A pipe leads oil and gas from a transformer's roof to its conservator. At each end of that line a bolted joint must meet something permanent: the roof plate at one end, a pipe at the other. This part forms the fixed half of both joints.

- Mating faces: 150 mm square, four M16 bolts on a 160 mm circle, on the diagonals.
- Bolts enter from the mating side only and reach 17 mm past the face at the roof, 20 mm at the pipe.
- Roof: 20 mm steel with an 80 mm hole on the joint's axis. The bolts must not touch it.
- Pipe: 88.9 mm outside, ending level with the mating face.
- Oil at up to 100 °C, 55 kPa or full vacuum; outdoors.
- 120 a year.

The bolts come from the mating side only and must end inside the seat, so the seat itself is tapped. The longer bolts reach 20 mm in. At 25 mm thick the M16 threads can go right through and still leave 5 mm to whatever lies behind; on the roof the gap is 8 mm.

The outline copies the mating face, 150 mm square, with 15 mm corner radii. The centre hole is 89.2 mm, so the 88.9 mm pipe slides in and is welded. On the roof the same hole simply surrounds the 80 mm port, and one part does for both ends. There the seat must be welded inside the hole as well as round its outside: the threads are open below, and with an outer weld alone oil would creep under the seat and out past the bolts. The 4.6 mm ledge round the port takes an oil-tight fillet with 4 mm legs.

Between the pipe's hole and each thread 27 mm of steel remain, and 10 mm to the outer edge. S235 plate welds readily to both neighbours. It is cut to outline, then the four holes are tapped and masked against paint.

The model, in CadQuery:

```python
"""Square seat."""

import cadquery as cq

DN80 = (88.9, 4)
SLIP = 0.3  # a hole is this much over the pipe or boss that is welded into it
HOLE_80 = round(DN80[0] + SLIP, 1)
SQUARE = 150
SQUARE_CIRCLE = 160
SEAT_T = 25

result = (
    cq.Workplane("XY")
    .box(SQUARE, SQUARE, SEAT_T, centered=(True, True, False))
    .edges("|Z")
    .fillet(15)
    .faces(">Z")
    .workplane(origin=(0, 0, SEAT_T))
    .hole(HOLE_80)
    .faces(">Z")
    .workplane(origin=(0, 0, SEAT_T))
    .polarArray(SQUARE_CIRCLE / 2, 45, 360, 4)
    .hole(16)
)
```
